- Upright wall behind eight rows of four battery units. It holds their sockets and screens copper bars at 384 V behind it.
- Datum: cabinet's middle, lowest shelf, rear faces of the shelf bars; mm. Rows repeat every 177.8. Posts stand at x ±225.
- M5 threads in the bars: x ±203, z −8, then every 355.6, five levels.
- Sockets: x −166, −56, 54, 164, z 84.8. Body 64 × 15, tunnel 24 × 13 set 3.6 lower; sprung wings snap through 71 × 11. Each floats ±1 and takes 200 N rearward.
- Bar supports: M6 at x −182 and −56, z 155, then every 355.6, four levels.
- Each row: saddle holes 4.8 at x 0 and 110, z 4 and 24; harness ties 25 right of each socket, z 125.
- Three bars 25 × 5, x −154, −119, −84, cross at z −103 to −98; a 10 mm harness at x 220, z −78.
- Warm air passes rearward.
- 1,000 a year.

All 32 sockets sit in one sheet, so their places relative to each other come from the punch and not from assembly. It is 2 mm galvanised steel, which needs no paint round its many openings.

The sheet is folded to a channel 448 wide and 1530 high. Flanges of 30 along both sides stiffen it against the 200 N with which a unit is plugged in. The width leaves 2 mm between the posts. Holes of 6.6 for the M5 screws let it shift 0.8 each way to suit a welded frame.

Each socket opening is 1 mm larger all round than the body and tunnel, which gives the float. At the foot, a notch of 112 × 13 keeps the steel 8 mm off the three live bars, and one of 30 × 80 at the right passes the harness.

Two slots of 70 × 5 under each socket let air through but not a finger. Bridges lanced from the sheet, 4 high, take the harness ties without added parts.

The model, in CadQuery:

```python
"""Connector wall. x and y start at the brief's datum, with +y to the rear; z = 0 is the wall's lower edge, 103 below the lowest shelf."""

import math
import cadquery as cq

FRAME_T = 2
M3, M4, M5, M6, M8, M10, M12 = 3, 4, 5, 6, 8, 10, 12
CLEAR = {M3: 3.4, M4: 4.5, M5: 5.5, M6: 6.6, M8: 9, M10: 11, M12: 13.5}  # ISO 273 medium
FRAME_HOLE = 6.6  # for an M5 screw where the scatter of the welded frame is taken up
OPENING = 450  # clear width of a 19 in rack, EIA-310
POST_IN = OPENING / 2
VENT = (70, 5)
ROWS, ROW_PITCH, FIRST_SHELF = 8, 4 * 44.45, 488
LANES, LANE_PITCH = 4, 110
SHELF_Z = [FIRST_SHELF + row * ROW_PITCH for row in range(ROWS)]
LEVELS = [*SHELF_Z, FIRST_SHELF + ROWS * ROW_PITCH]  # one more shelf roofs the top bay
BAY_GAP = 2  # shelves and wall lie against the left posts, and leave this to the right ones for the scatter of folds, welds and coat
BAY_X = -BAY_GAP / 2
LANE_X = [BAY_X + (lane - (LANES - 1) / 2) * LANE_PITCH for lane in range(LANES)]
SHELF_HALF = (OPENING - BAY_GAP) / 2
REAR_BAR = (20, 12)
WALL_Z0 = 385
WALL_Z1 = 1915
WALL_FLANGE = 30
WALL_SCREW_X, REAR_BAR_Z = (-203, 203), -FRAME_T - REAR_BAR[1] / 2
FEEDER_NOTCH, HARNESS_NOTCH = (112, 13), (30, 80)  # in its lower edge: wide, high
WALL_VENT_Z = (40, 52)  # over each shelf, as are the ties
TIE_BRIDGE = (24, 6, 4)  # long, wide, high
TIE_X, TIE_Z = [x + 25 for x in LANE_X], 125
LEAD_TIE_X, LEAD_TIE_Z = (110, 0), 14
SADDLE_PITCH = 20
SADDLE_HOLE = 4.8
SPLIT = 82
BOARD_T = 1.6
POLE_Z = SPLIT + 2.8
TONGUE_Z = SPLIT - BOARD_T / 2 - POLE_Z
SOCKET_W = 64
SOCKET_H = 15
FLOAT = 1
SIGNAL_W = 24
SIGNAL_H = 13
WING_H = 9
WING_NOTCH = 3.5
BREAKER_X = -119
SUPPORT_FIX = 63
SUPPORT_Z = [z + 155 for z in SHELF_Z[::2]]


def grid(us, vs):
    return [(u, v) for v in vs for u in us]


def spaced(pitch, count, middle=0):
    return [middle + (k - (count - 1) / 2) * pitch for k in range(count)]


def grown(size, rim):
    return [side + 2 * rim for side in size]


def discs(d, spots):
    """Punches through the sheet, at (x, z)."""
    return cq.Workplane("XZ").pushPoints(spots).circle(d / 2).extrude(-FRAME_T)


def pads(w, h, spots, depth=FRAME_T):
    """Rectangular punches from the front of the wall to the back, at (x, z)."""
    return cq.Workplane("XZ").pushPoints(spots).rect(w, h).extrude(-depth)


def bridges(wall, spots, length, width, high, t):
    """Lanced bridges along x, which rise to the rear; the spots lie on the rear of the sheet."""
    knee = t * math.tan(math.radians(22.5))
    foot, top = (length + knee) / 2, (length + knee) / 2 - high
    hump = [(-foot, -t), (foot, -t), (foot, 0), (top, high), (-top, high), (-foot, 0)]
    room = [(-foot + knee, -t), (foot - knee, -t), (top - knee, high - t), (-top + knee, high - t)]
    section = cq.Workplane("XY", origin=(0, 0, -width / 2))
    hump = section.polyline(hump).close().extrude(width).val()
    room = section.polyline(room).close().extrude(width).val()
    places = cq.Workplane("XY").pushPoints(spots)
    return (
        wall
        .union(places.eachpoint(lambda loc: hump.moved(loc)))
        .cut(places.eachpoint(lambda loc: room.moved(loc)))
    )


WALL_SPOTS = grid(WALL_SCREW_X, [z + REAR_BAR_Z for z in LEVELS[::2]])
SUPPORT_SPOTS = grid((BREAKER_X - SUPPORT_FIX, BREAKER_X + SUPPORT_FIX), SUPPORT_Z)
WALL_TIE_SPOTS, LEAD_SADDLE_SPOTS = (grid(xs, [level + z for level in SHELF_Z]) for xs, z in ((TIE_X, TIE_Z), (LEAD_TIE_X, LEAD_TIE_Z)))

rows = [z - WALL_Z0 for z in SHELF_Z]
sockets = grid(LANE_X, [z + POLE_Z for z in rows])

# Sheet with a flange folded to the rear on each side
inside = (
    cq.Workplane("XY", origin=(BAY_X, FRAME_T, 0))
    .box(2 * (SHELF_HALF - FRAME_T), WALL_FLANGE, WALL_Z1 - WALL_Z0, centered=(True, False, False))
    .edges("|Z and <Y").fillet(FRAME_T)
)
wall = (
    cq.Workplane("XY", origin=(BAY_X, 0, 0))
    .box(2 * SHELF_HALF, WALL_FLANGE, WALL_Z1 - WALL_Z0, centered=(True, False, False))
    .edges("|Z and <Y").fillet(2 * FRAME_T)
    .cut(inside)
)
wall = wall.cut(discs(FRAME_HOLE, [(x, z - WALL_Z0) for x, z in WALL_SPOTS]))

# Its foot shuts off the risers' splices; the feeders and the signal harness pass under it
for x, (wide, high) in ((BREAKER_X, FEEDER_NOTCH), (POST_IN - HARNESS_NOTCH[0] / 2, HARNESS_NOTCH)):
    wall = wall.cut(pads(wide, 2 * high, [(x, 0)], WALL_FLANGE))

# Each socket floats in its opening
wall = (
    wall
    .cut(pads(*grown((SOCKET_W, SOCKET_H), FLOAT), sockets))
    .cut(pads(SOCKET_W + 2 * WING_NOTCH, WING_H + 2 * FLOAT, sockets))
    .cut(pads(*grown((SIGNAL_W, SIGNAL_H), FLOAT), [(x, z + TONGUE_Z) for x, z in sockets]))
)

# Vents, bolts of the riser supports, seats of the saddles, and bridges for the signal harness's ties
wall = (
    wall
    .cut(pads(*VENT, grid(LANE_X, [z + up for z in rows for up in WALL_VENT_Z])))
    .cut(discs(CLEAR[M6], [(x, z - WALL_Z0) for x, z in SUPPORT_SPOTS]))
    .cut(discs(SADDLE_HOLE, [(x, stem) for x, z in LEAD_SADDLE_SPOTS for stem in spaced(SADDLE_PITCH, 2, z - WALL_Z0)]))
)
wall = bridges(wall, [(x, FRAME_T, z - WALL_Z0) for x, z in WALL_TIE_SPOTS], *TIE_BRIDGE, FRAME_T)

result = wall
```
